- Lid in the deck of a dispensing robot, over its control card and fuse. The owner's fitter lifts it straight up.
- Datum: the deck's middle and front edge; z = 0 is the deck's top.
- It lies on two frame bars whose tops are at z −5: one from y 0 to 40, the other from y 240 on.
- The front bar has M5 threads at x ±70, y 20.
- Deck plates at both sides begin at x ±107.5. The next lid begins at y 248. In front, the fascia's back face stands at y 0, up to the deck's top.
- Upright housings stand at x ±108, so fingers can't get at the side edges.
- Two work tables slide lengthwise above the lid's sides: they reach in to x ±68, 39 above the deck, and their saddles to x ±97, 13 above it. Only with both at the back is the way up free.
- Load: a hand leaning on it, 200 N. Glue drips and solvent wiping.
- Only 24 V underneath.
- 400 a year.

To lie level with the deck the lid must be 5 thick, and steel plate of that size needs no ribs. With 200 N in the middle of the free 200 mm, the moment is 10 N m on 892 mm³: 11 N/mm², and a sag under 0.1 mm.

I laser-cut it from S235, 214 x 247, which leaves 0.5 to the deck plates, the next lid and the fascia. A front edge at y 0 would lie against the fascia: with some 0.1 of coat on it the lid would go in only pushed back, and its countersunk screws would then draw the edge hard against the fascia. So the edge lies at y 0.5. After cutting, the lid is countersunk, tapped and powder coated.

Two countersunk M5 screws at the front hold it. The rear edge just lies on its bar, kept down by the lid's 2.1 kg, so there is less to undo. As no edge can be gripped, the middle has an M5 thread: one of the lid's own screws goes in there as a handle. Left open, that hole would let glue and solvent drip onto the card. So an M5 x 8 button-head screw closes it, and comes out only for lifting. With 24 V below, it has no earth stud.

CAD program (FreeCAD, mm):

```python
"""Front hatch. Over the card, the board and its fuse: 24 V only, so it has no lead. It lifts straight out with the tables at the back. Here z = 130 is the deck's top."""

import FreeCAD as App
import Part
from FreeCAD import Vector

DECK_Z = 130
DECK_T = 5
CROSS_YS = (20, 260, 425)
HATCH_W, HATCH_SEAM, HATCH_SCREW, DECK_GAP = 214, 248, 70, 0.5  # the deck's middle lifts off in two lengths, between the Y housings
BOTH = (-1, 1)
CLEAR = {3: 3.4, 4: 4.5, 5: 5.5, 6: 6.6, 8: 9}


def drill(point, d, depth):
    """A hole down from point."""
    return Part.makeCylinder(d / 2, depth, point - Vector(0, 0, depth))


def countersink(point, m, depth):
    """For ISO 10642 heads."""
    r, head_r = CLEAR[m] / 2, 1.12 * m
    sink = head_r - r  # 90 degrees
    bottom = point - Vector(0, 0, sink)
    head = Part.makeCone(r, head_r, sink, bottom)
    return drill(bottom, CLEAR[m], depth - sink).fuse(head)


FRONT_HATCH_SCREWS = [Vector(s * HATCH_SCREW, CROSS_YS[0], DECK_Z) for s in BOTH]


def hatch_plate(ends, screws):
    plate = Part.makeBox(HATCH_W, ends[1] - ends[0], DECK_T, Vector(-HATCH_W / 2, ends[0], DECK_Z - DECK_T))
    holes = [countersink(p, 5, DECK_T) for p in screws]
    holes.append(drill(Vector(0, sum(ends) / 2, DECK_Z), 5, DECK_T))  # one of its screws goes in here to lift it by; otherwise an M5 x 8 button-head screw closes it
    return plate.cut(holes).removeSplitter()


hatch = hatch_plate((DECK_GAP, HATCH_SEAM - DECK_GAP), FRONT_HATCH_SCREWS)  # the fascia's back face stands at y = 0

result = hatch
Part.show(result)
```
